A locking lever turns on a flat steel ear, and this is its pivot. Measure upward from the ear's top face. The ear is 2 mm thick with a 5.1 mm hole. On it lies a washer, 1.6 mm thick with a 6.4 mm bore, then the lever, 2 mm thick with a 6.2 mm hole.

The lever must swing through 70° by hand without wobbling, and stay free for years of rare use. When it is pulled shut, it loads the pivot sideways with 355 N at mid-thickness, 2.6 mm up. Below the ear there are only 3 mm to the shelf that the product slides on. The joint is never taken apart. Indoors; 20,000 a year.

A joint that is never opened can be riveted, but a plain rivet would clamp the lever. So this one has a shoulder: 6 mm across and 3.8 mm long, against 3.6 mm of washer and lever. The 0.2 mm left over keeps the lever free, but only at nominal sizes: an ordinary M6 washer may be 1.8 mm thick, which leaves nothing, and a lever from slightly thick sheet is then clamped. A shoulder of 4 mm would take any such washer, but with a thin one of 1.4 mm it would leave the lever 0.6 mm of play, and the lever would wobble. So the washer's designer is asked to specify 1.5 to 1.6 mm in place of the ordinary thickness; with a lever of up to 2.1 mm, at least 0.1 mm is then left. The tail is formed by orbital riveting, not pressed flat in one stroke: its 44 mm² would take more force than the shoulder's 28 mm² can bear, and the shoulder would shorten and swell in the lever's hole. The model below shows the tail already formed.

Below the shoulder a 5 mm shank passes through the ear, and its end is upset to 7.5 × 1.5 mm. That stays 1.5 mm above the shelf. An 11 mm head, 2 mm thick, covers the lever's hole widely.

The weakest section is the shank at the ear's face. Bending there is 355 × 2.6 / 12.3 mm³ = 75 MPa, and shear 355 / 19.6 = 18 MPa, both modest for low-carbon steel.

C10C is soft enough to be cold headed in one piece and to be riveted over afterwards without cracking. Zinc plating protects it.

The part in OpenSCAD (millimetres):

```openscad
// Pivot rivet.

$fn = 96;

plate = 2;
pivot_d = 6;
pivot_shank = 5;
pivot_head = [11, 2];
pivot_tail = [7.5, 1.5];  // as formed by orbital riveting
pivot_play = 0.2;
washer_t = 1.6;
pivot_l = washer_t + plate + pivot_play;  // needs a washer 1.5 to 1.6 thick, or the lever may be clamped

module pivot_rivet() {
    rotate_extrude()
        polygon([
            [0, -plate - pivot_tail[1]],
            [pivot_tail[0] / 2, -plate - pivot_tail[1]],
            [pivot_tail[0] / 2, -plate],
            [pivot_shank / 2, -plate],
            [pivot_shank / 2, 0],
            [pivot_d / 2, 0],
            [pivot_d / 2, pivot_l],
            [pivot_head[0] / 2, pivot_l],
            [pivot_head[0] / 2, pivot_l + pivot_head[1]],
            [0, pivot_l + pivot_head[1]]
        ]);
}

pivot_rivet();
```
